The removable electronics of a vacuum gauge grip the measuring cell by a tubular socket. That socket is your part.

Zero is its welded end, which sits on a 17 mm stainless neck round a spigot 13.95 mm across and 2 high. A ceramic, 6.8 mm across, stands on the axis up to 11. A pin at 2.8 kV goes on to 18, and must not be the first thing to touch the bench when the bare cell is put down. From 12 up, a spring contact on the pin fills a 4 mm radius round the axis, and needs 3 mm of air to earthed metal.

A split clamp with a 17 mm seat grips from 11.9 to 18.4, less a 0.8 mm lead-in at its lower edge. It squeezes with 1,000 N. An earth spring touches the outside at 16. A circuit board begins at 19.9.

The cell is baked at 200 °C. We need 3,000 a year.

A plain sleeve does this job. It is turned from 304L tube, which welds to the neck and stays clean through baking.

The bore is 14 mm: it fits the spigot, and leaves 3 mm round the spring contact. With 17 mm outside, the wall is 1.5 mm.

The length of 18.4 mm puts the rim 0.4 mm beyond the pin's tip, so the rim meets the bench first, and 1.5 mm short of the board. The last 1.4 mm tapers by 0.8 mm in radius to find the clamp. The taper starts at 17, above the earth spring's contact.

That leaves 4.3 mm of full diameter in the clamp. The pressure there is 1000 / (17 × 4.3) = 14 MPa, and the hoop stress 14 × 8.5 / 1.5 = 79 MPa, under half of the steel's 170 MPa yield.

The part in FreeCAD (millimetres):

```python
"""Cell socket."""

import FreeCAD as App
import Part
from FreeCAD import Vector

SOCKET_D, SOCKET_BORE, SOCKET_L, SOCKET_LEAD, SOCKET_NOSE = 17, 14, 18.4, 0.8, 1.4

body_l = SOCKET_L - SOCKET_NOSE
socket = Part.makeCylinder(SOCKET_D / 2, body_l)
nose = Part.makeCone(SOCKET_D / 2, SOCKET_D / 2 - SOCKET_LEAD, SOCKET_NOSE, Vector(0, 0, body_l))
bore = Part.makeCylinder(SOCKET_BORE / 2, SOCKET_L + 2, Vector(0, 0, -1))

result = socket.fuse(nose).cut(bore).removeSplitter()
Part.show(result)
```
